A gripper hangs on four thin steel bands, which also carry its current. This piece clamps the lower end of one band against an insulating block.

- Band: 20 x 0.15 mm, with two 4.2 mm holes 10 mm apart
- Block: 38 mm long, 14 mm high, 10 mm deep, on a metal frame that must stay dead
- Two M4 x 16 screws come through block and band from behind; no tool reaches a nut on this side
- Pull: up to 276 N, if only two bands carry
- A copper lead is soldered on beside the band
- The edges must not cut the band
- 1,600 a year

Current, solder and a thread in one small piece point to brass. C260 comes as plate, so the clamp is laser-cut, tapped in a jig and tumbled, which takes off the edges that could nick the band.

The screws come from behind, so the clamp is its own nut. At 5 mm it gives M4 seven turns of thread, and the 16 mm screws, less 10 mm of block, fill it. It is also stiff enough to press the band across its full width.

It is as long as the block, 38 mm. That leaves 9 mm free on each side of the band, where the lead is soldered. In height it is 11 mm against the block's 14, so this live piece stays 1.5 mm above the frame.

The model, in CadQuery:

```python
"""Band clamp."""

import cadquery as cq

ANCHOR = (38, 10, 14)
ANCHOR_SCREWS = 10
CLAMP_T = 5

clamp = (
    cq.Workplane("XY")
    .box(ANCHOR[0], ANCHOR[2] - 3, CLAMP_T, centered=(True, True, False))
    .edges("|Z")
    .fillet(2)
    .faces(">Z")
    .workplane(origin=(0, 0, 0))
    .pushPoints([(ANCHOR_SCREWS / 2, 0), (-ANCHOR_SCREWS / 2, 0)])
    .hole(4)
)

result = clamp
```
